- Job: pass the movement of a beam to the crank on a switch's drive shaft.
- Datum: shaft axis, x to the right, z up.
- Beam joint: (128.9, 39.0) earthed, (110.0, 29.2) open, (89.1, 39.0) closed. The beam lies 0.5 mm behind the link, is 5 mm thick and has a bush of 8 mm bore.
- Crank joint: a 7.94 mm pin, 27.8 mm from the axis, at 49.7°, 94.7° and 139.7° in the same positions. The crank lies 0.5 mm in front.
- A spacer of 23.5 mm diameter surrounds the shaft in the link's layer.
- Load: up to 1,630 N, push or pull, if the shaft sticks under the spring; the worst place is closed.
- Each 45° throw takes about 15 ms; 1,000 operations.
- Greased, indoors, −5 to 40 °C.
- 2,400 wanted a year.

The three pairs of joint positions all give the same distance, 112.3 mm, so a plain rigid strap does the job.

Its width is set by the closed position, where the link lies across the shaft with its centre line 21.65 mm from the axis. At 16 mm wide it clears the spacer by 1.9 mm; at 20 mm it would touch. Only the eye at the crank is 20 mm across, to leave 5 mm of metal round a 10 mm hole for a bronze bush. The other eye has a 7 mm hole for a pressed pin that runs in the beam.

The beam pulls 5.5 mm out of the link's plane. That bends the pinned eye with 1,630 × 5.5 = 9.0 N m. On its (16 − 7) × 5 mm section this makes 239 MPa, plus 36 MPa of direct stress.

So it is 5 mm thick, laser-cut from 42CrMo4 and hardened, which also stops the short pin seat from stretching. Both holes are ground afterwards.

The model, in FreeCAD:

```python
"""Ring drive link. Its origin is the centre of the beam joint's hole, on the face toward the beam; x runs to the crank joint, z forward to the crank."""

import FreeCAD as App
import Part
from FreeCAD import Vector
from math import atan2, cos, degrees, dist, radians, sin, sqrt

SHAFT_X = (170, 565, 960)
SHAFT_Z = 916
THROW = 45
SOCKET_OFF, MAIN_Z, EARTH_Z = 155, 891, 1019
DISC_T = 5
OUTPUT_R = 52
OUTPUT_ANGLE = 270 + THROW / 2
BEAM_BOW = 46


def polar(r, angle, about=(0, 0)):
    return (about[0] + r * cos(radians(angle)), about[1] + r * sin(radians(angle)))


def heading(a, b):
    return degrees(atan2(b[1] - a[1], b[0] - a[0]))


def swung(p, angle, about=(0, 0)):
    return polar(dist(p, about), heading(about, p) + angle, about)


def shifted(points, by):
    return [(p[0] + by[0], p[1] + by[1]) for p in points]


def centre_of(a, b, c):
    """The centre of the circle through three points."""
    (bx, by), (cx, cy) = shifted([b, c], (-a[0], -a[1]))
    twice, bb, cc = 2 * (bx * cy - by * cx), bx * bx + by * by, cx * cx + cy * cy
    return (a[0] + (cy * bb - by * cc) / twice, a[1] + (bx * cc - cx * bb) / twice)


class Linkage:
    """The pins of one mechanism, as (x, z) from the cabinet's left side and floor. A beam on the main and earth discs adds their throws and turns the shaft by THROW for each."""

    def __init__(self, shaft_x, main, earth):
        self.shaft = (shaft_x, SHAFT_Z)
        self.tilt = heading(main, earth) - 90
        self.earth_throw = self.tilt + 180 - THROW
        lower = [polar(OUTPUT_R, OUTPUT_ANGLE + self.tilt - a, main) for a in (0, 0, THROW)]
        upper = [polar(OUTPUT_R, OUTPUT_ANGLE + self.earth_throw + a, earth) for a in (0, THROW, THROW)]
        self.beam = lower[0], upper[0]
        self.apex_along = dist(*self.beam) / 2
        apexes = [polar(BEAM_BOW, heading(a, b) + 90, polar(self.apex_along, heading(a, b), a)) for a, b in zip(lower, upper)]
        self.apex = apexes[0]
        self.crank = centre_of(*(swung(p, -k * THROW, self.shaft) for k, p in enumerate(apexes)))


RING = Linkage(SHAFT_X[0], (SHAFT_X[0] + SOCKET_OFF, MAIN_Z), (SHAFT_X[0] + SOCKET_OFF, EARTH_Z))

PIVOT_SEAT = 7
PIVOT_BUSH = 10
long = dist(RING.apex, RING.crank)
wide = 16
t = DISC_T
holes = (PIVOT_SEAT, PIVOT_BUSH)
far_eye = 20

# The strap's sides run into the far eye short of its centre
r, far_r = wide / 2, far_eye / 2
neck = long - sqrt(far_r**2 - r**2)

outline = Part.Wire([
    Part.Arc(Vector(0, r, 0), Vector(-r, 0, 0), Vector(0, -r, 0)).toShape(),
    Part.LineSegment(Vector(0, -r, 0), Vector(neck, -r, 0)).toShape(),
    Part.Arc(Vector(neck, -r, 0), Vector(long + far_r, 0, 0), Vector(neck, r, 0)).toShape(),
    Part.LineSegment(Vector(neck, r, 0), Vector(0, r, 0)).toShape(),
])
link = Part.Face(outline).extrude(Vector(0, 0, t))
for x, d in zip((0, long), holes):
    link = link.cut(Part.makeCylinder(d / 2, t, Vector(x, 0, 0)))

result = link
Part.show(result)
```
